In a toy robot's pelvis, two plastic links that keep the feet level must hang from a common pivot running from side to side. All distances are from the pelvis's middle.

- The pelvis is moulded plastic. Each flank can grip the pivot from 14.2 to 16.6 mm; its holes will be moulded to suit.
- Each link turns on the pivot from 22 to 27 mm. Its eye is 6.4 mm across outside and needs at least 1 mm of wall.
- Covers leave room out to 32 mm on each side.
- A link pushes or pulls with up to 220 N, centred at 24.5 mm, when a child forces a foot; the thigh, stopped by the pivot, can then add 110 N at 18.5 mm.
- The links swing 10° each way, dry, indoors.
- It is put in from one side and stays for life.
- Quantity: 200,000 a year.

Both loads hang outside the support. Its plastic is far softer than the pin and carries it about the middle of the grip, at 15.4 mm, so together they bend the pin with up to 220 x 9.1 + 110 x 3.1 = 2,340 N mm. At 4 mm diameter that is about 370 MPa, and lightly drawn low-carbon wire stands only some 350. The wire must therefore be ordered hard-drawn, with a yield point of at least 450 MPa. At 3 mm it would be over 850 MPa, and much above 4 mm the links' eyes run out of wall. So it is 4 mm steel; no plastic comes near.

One straight pin through both flanks serves both links and keeps them in line. It is 57 mm long, so each end stands 1.5 mm beyond its link and still well inside the cover. Apart from a fine knurl near one end, I keep the same diameter throughout, because the pin has to pass through one flank to reach the other. The plain end goes in first, so the knurl bites only in the flank where it stays. Both ends have a 0.3 mm chamfer, which leads them into the tight holes without shaving the plastic. Made from wire on a heading machine, it wastes almost nothing, and nickel keeps it from rusting.

CAD program (CadQuery, mm):

```python
"""Link pin. Z runs from side to side, and starts at the pelvis's middle.
A straight knurl from Z = 14.2 to 16.6, which raises the wire by 0.1, is drawn smooth; the other end goes in first."""

import cadquery as cq

LEG_X = 27
LINK_PIN = 4
PIN_POINT = 0.3


def steel_pin(d, long):
    """Cut from wire, its middle at the origin."""
    return (
        cq.Workplane("XY")
        .circle(d / 2)
        .extrude(long / 2, both=True)
        .faces("<Z or >Z")
        .edges()
        .chamfer(PIN_POINT)
    )


result = steel_pin(LINK_PIN, 2 * (LEG_X + 1.5))
```
